Three planets drive a bevel gear through this part at 600 rpm, with 21 N m rated and 42 N m in an emergency stop. With the face toward the planets as zero, three pins with 12.045 mm stubs, 11.5 mm long, stand on a 41.5 mm circle, and an 18.2 mm sun gear ends level with that face. Two 20 × 47 × 14 bearings with a 3 mm spacer sit from 12 to 43 mm. The bevel has a 17 mm bore from 43 to 57.5 mm, a 5 × 5 × 12 key and an M6 end screw with a washer. The housing gives a 66 mm bore down to 12 mm, where its bearing boss begins. Each pin carries 675 N in a stop, 9 mm out from the face. It runs in grease, started and stopped all day; 1,500 a year.

Disc and shaft are one piece, since a joint between them would take length that is not there. It is turned from quenched and tempered 42CrMo4. The journal and bevel seat are ground, and the pin holes reamed.

The disc is 64 mm across and 11.5 mm thick, 0.5 mm clear of the boss, and gives each stub its full length of hole with 5.25 mm of rim outside it. The pins are pressed into 12 H6 holes.

The bevel seat is the weakest section in torsion: with its keyway, 42,000 / 880 mm³ = 48 MPa in a stop. That leaves strength to spare, so a 12 mm bore, 38 mm deep, and three 36 mm scallops between the pins take out inertia. The scallops also let grease pass. A dish 20 mm wide and 4 mm deep clears the sun's end.

The part in CadQuery (millimetres):

```python
"""Input carrier. Origin on the carrier's face."""

import cadquery as cq

EDGE = 0.5  # lead-in on turned edges
BEARING_GRIP = 0.01  # on a journal, k5
PRESS = 0.02  # off a P9 keyway
GEAR_GRIP = 0.03  # on a bevel's ground seat, which is also keyed and clamped
PITCH = {3: 0.5, 5: 0.8, 6: 1.0, 8: 1.0}
DRILL_PAST = 3  # pitches of core hole under a thread
BEVEL_BEARING = (20, 47, 14, 30)  # 7204 B, in pairs back to back: pressure centres 45 apart
FLANGE_AT = 48
FLANGE_L = 24
IN_RING_AT = FLANGE_AT + FLANGE_L
PLANETS = 3
PIN_CIRCLE = 41.5  # on which the shifted teeth mesh, at 23.5 degrees
RING_TEETH_TO = 20.5
PLANET_ROOM = 17
THRUST_T = 0.5
PIN_STUB_D = 12
CARRIER_D = 64
CARRIER_T = 11.5
CARRIER_DISH_D = 20
CARRIER_DISH = 4
INPUT_SCALLOP_D = 36
SCALLOP_CIRCLE = 68
CARRIER_HOLLOW_D, CARRIER_HOLLOW_L = 12, 38
IN_CARRIER_AT = IN_RING_AT + RING_TEETH_TO - PLANET_ROOM - THRUST_T
BEVEL_BACK = 32
BEVEL_BORE = 17
SHOULDER_D, STUB_L = 26, 14
BEVEL_KEY = 5
BEVEL_KEY_L = 12
BEVEL_KEY_SUNK = 3
END_SCREW = 6
END_THREAD = 10.5
SPACER_L = 3
NEAR_BEARING_AT = BEVEL_BACK
FAR_BEARING_AT = NEAR_BEARING_AT + BEVEL_BEARING[2] + SPACER_L
BEARINGS_END = FAR_BEARING_AT + BEVEL_BEARING[2]

# Head, shoulder, journal and bevel seat
SHOULDER_END = IN_CARRIER_AT - BEARINGS_END
JOURNAL_END = IN_CARRIER_AT - BEVEL_BACK - EDGE
CARRIER_L = IN_CARRIER_AT - BEVEL_BACK + STUB_L
HEAD_R = CARRIER_D / 2
JOURNAL_R = (BEVEL_BEARING[0] + BEARING_GRIP) / 2
SEAT_R = (BEVEL_BORE + GEAR_GRIP) / 2

carrier = (
    cq.Workplane("XZ")
    .polyline([
        (0, 0),
        (HEAD_R - EDGE, 0),
        (HEAD_R, EDGE),
        (HEAD_R, CARRIER_T - EDGE),
        (HEAD_R - EDGE, CARRIER_T),
        (SHOULDER_D / 2, CARRIER_T),  # a low land stays square
        (SHOULDER_D / 2, SHOULDER_END),
        (JOURNAL_R, SHOULDER_END),
        (JOURNAL_R, JOURNAL_END - EDGE),
        (JOURNAL_R - EDGE, JOURNAL_END),
        (SEAT_R, JOURNAL_END),
        (SEAT_R, CARRIER_L - EDGE),
        (SEAT_R - EDGE, CARRIER_L),
        (0, CARRIER_L),
    ])
    .close()
    .revolve(360, (0, 0, 0), (0, 1, 0))
)

# The dish that clears the sun, the pins' seats, and the scallops between them
face = cq.Workplane("XY")
dish = face.circle(CARRIER_DISH_D / 2).extrude(CARRIER_DISH)
pin_seats = (
    face.polarArray(PIN_CIRCLE / 2, 0, 360, PLANETS)
    .circle(PIN_STUB_D / 2)
    .extrude(CARRIER_L)
)
scallops = (
    face.polarArray(SCALLOP_CIRCLE / 2, 180 / PLANETS, 360, PLANETS)
    .circle(INPUT_SCALLOP_D / 2)
    .extrude(CARRIER_L)
)
hollow = face.circle(CARRIER_HOLLOW_D / 2).extrude(CARRIER_HOLLOW_L)
carrier = carrier.cut(dish).cut(pin_seats).cut(scallops).cut(hollow)

# The keyway under a bevel, and the thread for its end screw
keyway = (
    cq.Workplane("YZ", origin=(BEVEL_BORE / 2 - BEVEL_KEY_SUNK, 0, CARRIER_L - STUB_L / 2))
    .slot2D(BEVEL_KEY_L, BEVEL_KEY - PRESS, 90)
    .extrude(BEVEL_KEY)
)
end = cq.Workplane("XY", origin=(0, 0, CARRIER_L))
thread = end.circle(END_SCREW / 2).extrude(-END_THREAD)
core = (
    end.circle((END_SCREW - PITCH[END_SCREW]) / 2)
    .extrude(-(END_THREAD + DRILL_PAST * PITCH[END_SCREW]))
)
carrier = carrier.cut(keyway).cut(thread).cut(core)

result = carrier
```
